Under a robot's base, a 30 mm braided cable bundle hangs in a bow and sweeps round as the robot turns through 334°. Its lowest part hangs a few millimetres above a 2 mm steel hatch and may sag onto it with age. There it lies within 120 mm of the hatch's middle. We want something on the hatch that the braid can slide on for years without wearing through. The hatch has three M3 threads on a 256 mm circle, and it closes an opening 276 mm across, which whatever is on it must enter. About 8 mm is free above the hatch at rest. It is dry inside, and 400 are needed a year.

Braid on bare steel would wear, and a zinc coating would soon be rubbed off. Acetal is slippery without grease and hard enough to last, so the hatch gets a plain disc of it, cut by laser from 3 mm sheet.

The disc is 270 mm across. That leaves 3 mm all round in the opening, and it covers the whole area that the bundle can reach, so the braid never meets a step. At 3 mm thick it keeps 5 mm free under the bundle while the harness is new.

Three 3.4 mm holes on the 256 mm circle take M3 screws. Their heads stand on top of the disc but reach no further in than 125 mm from the middle, outside the 120 mm where the bundle lies. I therefore don't need countersinks in such thin sheet.

CAD program (build123d, mm):

```python
"""Glide plate. Lines the hatch under the harness's loop."""

import math
from typing import NamedTuple
from build123d import *

def polar(radius, angle):
    return radius * math.cos(math.radians(angle)), radius * math.sin(math.radians(angle))


PITCH = {3: 0.5, 4: 0.7, 5: 0.8, 6: 1, 8: 1.25, 10: 1.5, 12: 1.75}
CLEARANCE = {3: 3.4, 4: 4.5, 5: 5.5, 6: 6.6, 8: 9, 10: 11, 12: 13.5}
HEAD_D = {3: 5.5, 4: 7, 5: 8.5, 6: 10, 8: 13, 10: 16, 12: 18}
DRILL_POINT = 140


class Holes(NamedTuple):
    """Like holes whose mouths lie on a plane that looks out of the metal."""
    plane: Plane
    spots: list
    d: float
    depth: float
    kind: str = "drill"  # or "tap", "ream"
    through: bool = True
    sink: tuple = (0, 0)  # counterbore: diameter, depth
    fine: float = 0
    point: float = DRILL_POINT

    @property
    def pitch(self):
        return self.fine or PITCH[self.d]

    @property
    def drill_d(self):
        return self.d - self.pitch if self.kind == "tap" else round(self.d - 0.2, 1) if self.kind == "ream" else self.d

    @property
    def drill_depth(self):
        return self.depth + (0 if self.through else 2 * self.pitch if self.kind == "tap" else self.kind == "ream")


class Bolts(NamedTuple):
    """A group of cap screws; grip is what lies between their heads and the tapped face."""
    spots: list
    size: int
    length: int
    grip: float

    def tapped(self, plane, through=0):
        depth = through or math.ceil(self.length - self.grip + 1.5 * PITCH[self.size])
        return Holes(plane, self.spots, self.size, depth, "tap", bool(through))

    def clear(self, plane, sink=0, thick=0):
        return Holes(plane, self.spots, CLEARANCE[self.size], thick or self.grip + sink, sink=(HEAD_D[self.size] + 1, sink))


def circle_of(diameter, count, start=0, without=()):
    angles = [start + 360 * k / count for k in range(count)]
    return [polar(diameter / 2, angle) for angle in angles if angle not in without]


GLIDE_PLATE, GLIDE_BOLTS = (270, 3), Bolts(circle_of(256, 3, 60), 3, 6, 3)


def punch(bolts):
    with Locations(*bolts.spots):
        Circle(CLEARANCE[bolts.size] / 2, mode=Mode.SUBTRACT)


with BuildPart() as plate:
    with BuildSketch():
        Circle(GLIDE_PLATE[0] / 2)
        punch(GLIDE_BOLTS)
    extrude(amount=GLIDE_PLATE[1])

result = plate.part
```
